The arm of a small quadcopter is a channel, open below. This part closes it and stands the craft on the ground.

Datum: hinge axis, on the beam's lower face; x toward the motor, z up. The ground is at z −29.95. Inside its walls the channel is 5.9 wide, from y −2.45 to 3.45, and ends in a round cup of radius 8.95 about x 68. Next to the hinge it is narrower: up to x 8.6 it runs from y −0.25 to 3.45, and it reaches its full width at x 9.8. The cup's wall reaches down to z −1.6 and has a gap 9.2 wide at its outer end. Three bosses face down at z 1.1, with holes for countersunk 1.4 mm screws: (16.2, −0.45) and (69.3, ±6.8). Three motor leads lie above. Keep clear of the hinge eye, up to x 5.4.

On a tilted landing the whole 178 g may come down here. Grass, gravel, 0 to 40 °C. Quantity: 100,000 a year.

Lid and leg are one moulding in PA6-GF30, so no joint between them has to pass the landing load. The lid is a 1.1 mm plate that fits the channel with 0.15 mm all round. Its three screw holes are countersunk, to keep the heads inside the plate.

The leg starts in the cup's gap, at x 75.3, and leans inward by 13.5°, so its tip stands under the motor's axis. It tapers from 4.0 x 8.6 mm to 2.0 x 3.2 mm. Halfway down, where it measures 3.0 x 5.9 mm with round corners, the craft's weight on the tip, 1.75 N, has a lever of 3.6 mm: 6.3 N·mm on a section modulus of about 7 mm³, or 0.9 MPa with the craft level. Tilted by 20° with this corner low, the lever grows to 3.6 cos 20° + 15.0 sin 20° = 8.5 mm, which makes 14.9 N·mm and about 2.1 MPa. The rest is reserve for hard landings.

A tapered pad, 1.1 mm thick, spreads the root's load into the thin plate. The tip's edges are chamfered by 0.4 mm.

The part in CadQuery (millimetres):

```python
"""Front right cover."""

import math
import cadquery as cq

WALL = 1.1
SCREW_HEAD, SCREW_CLEAR = 2.7, 1.6
DECK_Z = 28.3
DECK_TOP = DECK_Z + WALL
PAD_H = 0.55
HINGE_Z = DECK_TOP + PAD_H
LENGTH, SIDE, BACK, NECK, STEP = 68.0, -3.5, 4.5, -1.3, 9.2
EYE_R = 5.0
CUP_R = 10.0
CUP_BLEND = 9.0
ARM_WALL = 1.05
LEG_OUT, LEG_LEAN, LEG_TOP, LEG_TIP = 7.3, 13.5, (4.0, 8.6), (2.0, 3.2)


def lean(height, angle):
    return height * math.tan(math.radians(angle))


def rectangle(x, z, thick, wide, r):
    """A rectangle with rounded corners, centred on (x, 0) at height z."""
    return cq.Sketch().rect(thick, wide).vertices().fillet(r).moved(cq.Location(cq.Vector(x, 0, z)))


def leg_section(depth):
    f = depth / HINGE_Z
    x = LENGTH + LEG_OUT - lean(depth, LEG_LEAN)
    thick, wide = (a + (b - a) * f for a, b in zip(LEG_TOP, LEG_TIP))
    return rectangle(x, -depth, thick, wide, thick * 0.45)


# Beam and motor cup seen from above, that deep inside the arm's outline
depth = ARM_WALL + 0.15
shift = depth * math.tan(math.atan2(NECK - SIDE, 1.2) / 2)
cup = cq.Workplane("XY").center(LENGTH, 0).circle(CUP_R - depth).extrude(WALL)
plan = (
    cq.Workplane("XY")
    .polyline([
        (EYE_R + 0.4, NECK + depth),
        (STEP - 1.2 + shift, NECK + depth),
        (STEP + shift, SIDE + depth),
        (LENGTH, SIDE + depth),
        (LENGTH, BACK - depth),
        (EYE_R + 0.4, BACK - depth),
    ])
    .close()
    .extrude(WALL)
    .union(cup)
    .edges("|Z")
    .filter(lambda e: LENGTH - CUP_R < e.Center().x < LENGTH - 2)
    .fillet(CUP_BLEND + depth)
)

leg = (
    cq.Workplane("XY")
    .placeSketch(leg_section(HINGE_Z), leg_section(-WALL))
    .loft(ruled=True)
    .faces("<Z")
    .edges()
    .chamfer(0.4)
)

# it spreads the leg's load
x0, x1 = LENGTH - 7, LENGTH + LEG_OUT - 0.8
draft = lean(WALL, 25)
pad = (
    cq.Workplane("XY")
    .placeSketch(
        rectangle((x0 + x1) / 2, -WALL, x1 - x0 - 2 * draft, 9.8 - 2 * draft, 1.5 - draft),
        rectangle((x0 + x1) / 2, 0, x1 - x0, 9.8, 1.5),
    )
    .loft(ruled=True)
)

cover_screws = [(STEP + 7, SIDE + 3.05), (LENGTH + 1.3, 6.8), (LENGTH + 1.3, -6.8)]
screw_holes = cq.Workplane("XY").pushPoints(cover_screws).circle(SCREW_CLEAR / 2).extrude(WALL)
head = cq.Solid.makeCone(SCREW_HEAD / 2, SCREW_HEAD / 2 - 0.6, 0.6)
screw_heads = cq.Workplane("XY").pushPoints(cover_screws).eachpoint(lambda loc: head.moved(loc))

result = plan.union(leg).union(pad).cut(screw_holes).cut(screw_heads)
```
